This panel is the glossy black face of an arcade stick and lies on its 425 x 218 mm steel top, whose centre is the datum (x right, y rearward, mm). Twelve buttons pass through it at (9.5, 21.5), (42, 31), (75.5, 31.5), (109.5, 26.5), the same four moved by (-2.5, -34), and (17.5, 53.9), (50, 63.4), (83.5, 63.9), (9.5, -45.8); each has a 33 mm rim, a barrel 30.3 mm over its ribs, and two prongs 6 mm wide that reach 31.6 mm across on the 45 degree line, and grips 3.6 to 4.35 mm including 2.0 mm of coated steel. A lever sweeps an 18 mm circle at (-60.5, 15.5) under a 38 mm dust washer, M4 threads wait at (0, ±95), (±186.5, ±95) and (±200, ±47.5), and 3,000 a year must stand 0 to 40 °C.

The buttons leave 1.6 to 2.3 mm for the panel, so it is 2 mm thick. Black acrylic gives the gloss without a finishing step, and laser cutting needs no tool for the 23 holes.

Acrylic cracks when its holes are loaded, so every hole is loose. The button holes are 30.6 mm, about 0.15 mm clear of the ribs all round. Notches 7 mm wide and 31.8 mm across let the prongs through, and the 33 mm rims hide them. The narrowest strip between two buttons is still 2.8 mm.

The screw holes are 5 mm for M4. Over 20 K the panel grows about 0.31 mm more than the steel between the button field and the farthest screw, and the holes allow 0.5 mm.

The lever's hole is 24 mm, 3 mm clear of its sweep, and stays under the washer. The outline is 422 x 215 mm, 1.5 mm inside the case all round, with 3 mm corners.

The model, in FreeCAD:

```python
"""Cover."""

import FreeCAD as App
import Part
from FreeCAD import Vector

WIDTH, DEPTH = 425, 218
COVER_T, COVER_INSET, COVER_R = 2, 1.5, 3
M4_LOOSE = 5
COVER_XS, COVER_Y = (-186.5, 0, 186.5), 95
COVER_SCREWS = [(x, y) for y in (-COVER_Y, COVER_Y) for x in COVER_XS] + [(x, y) for x in (-200, 200) for y in (-47.5, 47.5)]
LEVER_XY = (-60.5, 15.5)
LEVER_HOLE = 24
UPPER_ROW = [(9.5, 21.5), (42, 31), (75.5, 31.5), (109.5, 26.5)]
BLACK_BUTTONS = UPPER_ROW + [(x - 2.5, y - 34) for x, y in UPPER_ROW]
WHITE_BUTTONS = [(x + 8, y + 32.4) for x, y in UPPER_ROW[:3]] + [(9.5, -45.8)]
FACE_BUTTON = 30
HOLE_PLAY = 0.2
PRONG_W = 6
PRONG_ANGLE = 45
BARB = 0.7
COVER_PLAY = 0.6


def rounded_plate(length, width, radius):
    plate = Part.makeBox(length, width, COVER_T, Vector(-length / 2, -width / 2, 0))
    uprights = [e for e in plate.Edges if e.BoundBox.ZLength > COVER_T / 2]
    return plate.makeFillet(radius, uprights)


# notches let the prongs pass without loading the acrylic
notch = rounded_plate(FACE_BUTTON + 2 * (HOLE_PLAY + BARB), PRONG_W + 1, 0.5)
notch = notch.rotated(Vector(0, 0, 0), Vector(0, 0, 1), PRONG_ANGLE)

cover = rounded_plate(WIDTH - 2 * COVER_INSET, DEPTH - 2 * COVER_INSET, COVER_R)
for x, y in BLACK_BUTTONS + WHITE_BUTTONS:
    cover = cover.cut(Part.makeCylinder((FACE_BUTTON + COVER_PLAY) / 2, COVER_T, Vector(x, y, 0)))
    cover = cover.cut(notch.translated(Vector(x, y, 0)))
cover = cover.cut(Part.makeCylinder(LEVER_HOLE / 2, COVER_T, Vector(*LEVER_XY, 0)))
for x, y in COVER_SCREWS:
    cover = cover.cut(Part.makeCylinder(M4_LOOSE / 2, COVER_T, Vector(x, y, 0)))

result = cover.removeSplitter()
Part.show(result)
```
